The top nut of a cable gland squeezes a rubber seal onto the outer sheath. Heights are from the nut's lower edge, as delivered; tightening raises the body by up to 4.5 mm, where metal must stop the nut.

- Body: male thread M28 x 1, full from -0.3 to 3.5, then a 45° chamfer to a plain 26.6 mm nose that ends at 8.5.
- Seal: 26.8 mm outside, standing on that nose. It slides on the wall around it and must never meet a thread.
- Plastic thrust ring: 26.6 mm outside, 21 mm bore. Its upper face slopes at 20°, up to 16.9 at the bore.
- Sheath: up to 20.8 mm, and it may bend at the exit.
- Torque 12 Nm by spanner; axial force up to 3 kN.
- 38 mm across at most.
- Wet, corrosive surroundings.
- 50,000 a year.

Thread and seal bore must be concentric and smooth, so the nut is brass, turned from both ends of 30 mm hexagon bar and nickel plated against corrosion.

The thread is 7 mm long. Above it the thread's core diameter goes on as a plain 27 mm bore from 8.5 mm, exactly where the seal starts. The squeezed rubber never meets the thread.

A relief of 28.2 mm between them lets the threading tool run out. Its upper flank, at 45°, lands on the body's thread chamfer after 4.5 mm and is the metal stop. The wall there is only 0.8 mm inside the 29.8 mm skirt: 73 mm², or 41 MPa at 3 kN.

A 20° face drives the thrust ring. The mouth is 21 mm and rounded by 2 mm, so that a bent cable meets no edge. Fine ridges line it. The waist below the rim is wide enough for a grooving tool.

The model, in OpenSCAD:

```openscad
// Cap nut.

$fn = 192;

FLATS = 30;  // ISO 272 hexagon, corners turned off
CORNERS_D = 33;
SKIRT_D = 29.8;
BEVEL_UNDER = (CORNERS_D - SKIRT_D) / 2 * tan(30);
EDGE = 0.3;
CAP_D = 28;
PITCH = 1;
CAP_CORE_D = CAP_D - PITCH;
RELIEF = 0.2;
SLOPE = tan(30);  // the cap nut's shoulder
OUTER_BORE = 21;
CAP_TRAVEL = 4.5;  // closes the outer seal on the thinnest sheath
CAP_THREAD_TOP = 28.7;
CAP_HEX_Z = 9;
CAP_HEX_TOP = 15.7;
CAP_H = 21.5;
WAIST_D = 24.6;
RIM_T = 1.3;
MOUTH_R = 2;
WAIST_Z = CAP_HEX_TOP + (CORNERS_D - WAIST_D) / 2 * SLOPE;
LIP_Z = 16.9;  // lower edge of the mouth's bore
LIP_SLOPE = tan(20);  // of the face that drives the ferrule
RIDGES = 4;  // vee grooves in that bore
RIDGE_PITCH = 0.35;
RIDGE_W = 0.24;
CAP_RELIEF_D = CAP_D + RELIEF;  // its far flank is the cap nut's stop
CAP_RELIEF_W = 0.9;
MIDDLE_AT = 27.3;
CAP_AT = 52.5;
CAP_STOP_Z = MIDDLE_AT + CAP_THREAD_TOP + PITCH / 2 + CAP_TRAVEL - CAP_AT;
CAP_RELIEF_TOP = CAP_STOP_Z - (CAP_RELIEF_D - CAP_CORE_D) / 2;
CAP_THREAD_L = CAP_RELIEF_TOP - CAP_RELIEF_W;

rim_z = CAP_H - RIM_T;

// Height of a sloped face between two diameters.
function rise(outer_d, inner_d, slope = SLOPE) = (outer_d - inner_d) / 2 * slope;

// Quarter arc as (diameter, height) points, counterclockwise from an angle.
function quarter(d, z, r, from, steps = 24) =
    [for (i = [0 : steps]) let (a = from + 90 * i / steps) [d + 2 * r * cos(a), z + r * sin(a)]];

// Half section through the axis, from (diameter, height) corners.
module section(points) {
    polygon([for (p = points) [p[0] / 2, p[1]]]);
}

module wall() {
    difference() {
        section(concat(
            [
                [CAP_D, 0],
                [SKIRT_D - 2 * EDGE, 0],
                [SKIRT_D, EDGE],
                [SKIRT_D, CAP_HEX_Z],
                [CORNERS_D, CAP_HEX_Z + BEVEL_UNDER],
                [CORNERS_D, CAP_HEX_TOP],
                [WAIST_D, WAIST_Z],
                [WAIST_D, rim_z],
                [SKIRT_D, rim_z]
            ],
            quarter(SKIRT_D - 2 * EDGE, CAP_H - EDGE, EDGE, 0),
            quarter(OUTER_BORE + 2 * MOUTH_R, CAP_H - MOUTH_R, MOUTH_R, 90),
            [
                [OUTER_BORE, LIP_Z],
                [CAP_CORE_D, LIP_Z - rise(CAP_CORE_D, OUTER_BORE, LIP_SLOPE)],
                [CAP_CORE_D, CAP_STOP_Z],
                [CAP_RELIEF_D, CAP_RELIEF_TOP],
                [CAP_RELIEF_D, CAP_THREAD_L],
                [CAP_D, CAP_THREAD_L]
            ]
        ));
        // Fine ridges in the mouth
        for (k = [1 : RIDGES])
            translate([OUTER_BORE / 2, LIP_Z + k * RIDGE_PITCH])
                circle(d = RIDGE_W, $fn = 4);
    }
}

intersection() {
    cylinder(h = CAP_H, d = FLATS / cos(30), $fn = 6);
    rotate_extrude() wall();
}
```
